A 10 mm spindle turns at up to 270 rpm and is pulled aft by a towed line, with 400 N at worst. This part guides the spindle and seats its thrust bearing.

Take the housing's inner floor as datum, forward positive. The floor is 6 mm thick with a 13 mm hole, countersunk to 13.8 mm; the chamber ahead of it is 37.5 mm wide. The bearing is 24 mm across, 9 mm high and 10 mm in the bore. Its balls must lie 13 mm ahead of the floor, under the oil hole. The spindle measures 9.95 mm where it runs. Behind the housing a sleeve turns with it, bored 14 mm from -6.3 to -16.6 mm.

Salt water can stand a few millimetres deep on the floor before it drains. Oil comes daily. Yearly need: 600.

The bush should be pushed tighter by the pull, not out of its hole. So it goes in from inside, and a 16 mm shoulder lands on the floor. The flat contact is about 42 mm², or 10 MPa in a snatch.

Phosphor bronze suits a steel spindle with daily oil. The piece is turned from bar in one.

With the balls at 13 mm and a 9 mm bearing, the seat must stand 8.5 mm above the floor, which also keeps it out of standing water. The head widens there to 27 mm, with a cup 24.1 mm across and 1.5 mm deep to centre the bearing, over a 2 mm floor.

The shank is 13.04 mm for the press fit. The bore is made 10.03 mm, because pressing closes it by about 0.03. Behind the housing a 12.8 mm nose runs on for 10 mm, so the sleeve can overlap it and keep spray out.

The model, in FreeCAD:

```python
"""Spindle bush. Pressed in from inside, so that the pull of the line seats its shoulder.

Z runs forward, and the housing's inner floor lies at z = -49.5.
"""

import FreeCAD as App
import Part
from FreeCAD import Vector

TIGHT = 0.04
CLOSING = 0.03  # a bush is reamed larger by as much as its press fit closes it
EDGE = 0.2
THRUST_OD = 24
THRUST_H = 9
HOUSING_END = -55.5
HOUSING_OIL_Y = -36.5
HOUSING_FLOOR = 6
THRUST_Y = HOUSING_OIL_Y - THRUST_H / 2  # the balls lie under the oil hole
THRUST_SEAT, THRUST_RECESS, CUP_D, CUP_FLOOR = THRUST_OD + 0.1, 1.5, 27, 2  # the bush's head holds the bearing clear of the floor
SPINDLE_D = 10
BUSH_D = 13
BUSH_SHOULDER = 16
BUSH_END = -65.5


def stepped(start, *steps, edge=EDGE):
    """Outline (radius, z) of turned steps, each (diameter, where it ends), with the outer corners broken."""
    points, sizes = [], [0, *(d for d, _ in steps), 0]
    for (d, end), before, after in zip(steps, sizes, sizes[2:]):
        if d > before + 2 * edge:
            points += [(d / 2 - edge, start), (d / 2, start + edge)]
        else:  # a slight rise is a lead-in for a press fit
            points += [(d / 2, start + 0.6 * (d > before))]
        points += [(d / 2, end - edge), (d / 2 - edge, end)] if d > after + 2 * edge else [(d / 2, end)]
        start = end
    return points


FLOOR_Y, CUP_Y = HOUSING_END + HOUSING_FLOOR, THRUST_Y + THRUST_RECESS
SPINDLE_BUSH = stepped(BUSH_END, (BUSH_D - 0.2, HOUSING_END), (BUSH_D + TIGHT, FLOOR_Y), (BUSH_SHOULDER, THRUST_Y - CUP_FLOOR), (CUP_D, CUP_Y))
BORE_R = (SPINDLE_D + CLOSING) / 2

outline = [
    (BORE_R, BUSH_END),
    *SPINDLE_BUSH,
    (THRUST_SEAT / 2, CUP_Y),
    (THRUST_SEAT / 2, THRUST_Y),
    (BORE_R, THRUST_Y),
    (BORE_R, BUSH_END),
]
profile = Part.Face(Part.makePolygon([Vector(r, 0, z) for r, z in outline]))
result = profile.revolve(Vector(0, 0, 0), Vector(0, 0, 1), 360)
Part.show(result)
```
